The fixed rear wheels of our tugger slide sideways too easily on damp floors. Add at least 55 N to what they carry.

Their axle is at x 70, measured forward from the vehicle's rear face, and the front castors are at x 840. There is a place on the rear floor plate, 8 thick, top face 158 above the ground. Hitch screw tips reach x 22, and the battery tray begins at x 66. Across the vehicle there is room to 150 on each side of the centreline, and upward to 330 above the ground.

The piece must come off with a hand tool from below, and must stay put under shocks of 3 g. Indoors; 200 a year.

This is weight and nothing more, so the cheapest dense stock wins: 100 x 40 flat bar in S235, sawn to 190. That is 40 x 190 x 100 mm at 7.85 g/cm³, or 6.0 kg.

Set at x 44, just behind the axle, it puts 58.6 x 796/770 = 61 N on the rear wheels, slightly more than its own weight. Standing the bar on its 40 mm edge fits it between hitch screws and battery tray with 2 mm to spare on each side.

Two M8 threads, 120 apart and 16 deep, are tapped into the underside. Screws come up through the floor plate, so a hex key frees the block from below. The block itself stands on the plate, and is lifted out through the rear hatch once the battery is out. At 3 g the block pulls with about 180 N, which is little for two M8 screws. Powder coating keeps rust off; no other face needs machining.

The part in build123d (millimetres):

```python
"""Tail weight. The origin is the middle of its underside, which lies at x 44 and 158 above the ground; x runs forward, z up."""

from build123d import *

FLOOR_T = 8
TAIL_WEIGHT = (40, 190, 100)
WEIGHT_SCREW_Y = 60
PITCH = {3: 0.5, 4: 0.7, 5: 0.8, 6: 1, 8: 1.25, 10: 1.5, 12: 1.75}
CUT = Mode.SUBTRACT


def on(frames, places):
    return [frame * place for frame in frames for place in places]


FLIP = Rot(180, 0, 0)
WEIGHT_HOLES = [Pos(0, s * WEIGHT_SCREW_Y, -FLOOR_T) * FLIP for s in (-1, 1)]


def turned(*corners, mode=Mode.ADD):
    """A body of revolution about z; corners are (diameter, z)."""
    with BuildPart() as solid:
        with BuildSketch(Plane.XZ):
            Polygon(*[(d / 2, z) for d, z in corners], align=None)
        revolve(axis=Axis.Z)
    add(solid.part, mode=mode)


def blind_taps(places, m, depth):
    """Tapped holes, drilled three pitches deeper than the thread."""
    core, floor = m - PITCH[m], -depth - 3 * PITCH[m]
    with Locations(*places):
        turned((0, 0), (m, 0), (m, -depth), (core, -depth), (core, floor), (0, floor - 0.3 * core), mode=CUT)


with BuildPart() as weight:
    Box(*TAIL_WEIGHT, align=(Align.CENTER, Align.CENTER, Align.MIN))
    blind_taps(on([Pos(0, 0, FLOOR_T)], WEIGHT_HOLES), 8, 16)

result = weight.part
```
